To test keyboards, a robot presses keys with a thin rod that carries a sliding, sprung tip. This is the rod. Heights count upward from its lower end.

- Holder: a 5.1 mm socket, its mouth at 118 mm and 14 mm deep, with an M4 set screw.
- Tip: bored 5.1 mm. A 2 mm pin crosses its bore with its axis 2.4 mm from the rod's. The pin stands at 8 mm when the tip is free and must rise to 18 mm, with a stop at both ends. The tip must not turn.
- The tip's end reaches 23 mm below the rod.
- Key force up to 4.2 N; friction on the key adds about 1.3 N sideways.
- It must stay straight in daily use by hire customers.
- 1,200 a year.

Stiffness and straightness decide this part. With 1.3 N at 141 mm from the holder, a 5 mm steel rod bends 0.2 mm and sees 15 MPa. I take bright, tempered 42CrMo4 bar in its own diameter. It yields at about 900 MPa, so it takes 78 N sideways at the tip's end to bend it for good, sixty times the working load. Pressing keys won't do that, but a collision can, since the arm pushes with 100 N and more; a bent rod must be replaced. The bar needs no turning outside.

The length is 132 mm, down to the bottom of the socket. Both ends are faced and chamfered 0.5 mm.

The only feature is a milled flat, 1.3 mm from the axis, from 7 to 19 mm. It does three jobs. The pin runs along it with 0.1 mm to spare, so the tip can't turn. The flat is 12 mm long for a 2 mm pin, which gives exactly 10 mm of travel. Its end walls are the stops. Blackening protects the rod without adding thickness to the sliding fit.

CAD program (build123d, mm):

```python
"""Key rod. z = 0 is its upper end, in the holder's socket, and z points down: the height above its lower end is 132 - z."""

from build123d import *

KEY_ROD = (5, 132)
TIP_TRAVEL, TIP_GUIDE, TIP_PIN, TIP_PIN_AT = 10, 12, (2, 8), (2.4, 4)  # the tip slides on the rod
UP = (Align.CENTER, Align.CENTER, Align.MIN)
CUT = Mode.SUBTRACT


def round_bar(d, z0, z1, at=(0, 0), mode=Mode.ADD):
    with Locations((*at, z0)):
        Cylinder(d / 2, z1 - z0, align=UP, mode=mode)


def block(x0, x1, y0, y1, z0, z1, mode=Mode.ADD):
    with Locations((x0, y0, z0)):
        Box(x1 - x0, y1 - y0, z1 - z0, align=Align.MIN, mode=mode)


ROD_FLAT_X, ROD_FLAT_L = TIP_PIN_AT[0] - TIP_PIN[0] / 2 - 0.1, TIP_TRAVEL + TIP_PIN[0]
ROD_FLAT_Z = KEY_ROD[1] - TIP_GUIDE + TIP_PIN_AT[1] - TIP_TRAVEL / 2  # its middle

with BuildPart() as rod:
    round_bar(KEY_ROD[0], 0, KEY_ROD[1])
    chamfer(rod.edges().filter_by(GeomType.CIRCLE), 0.5)
    block(ROD_FLAT_X, 5, -5, 5, ROD_FLAT_Z - ROD_FLAT_L / 2, ROD_FLAT_Z + ROD_FLAT_L / 2, CUT)  # the tip's pin runs in it

result = rod.part
```
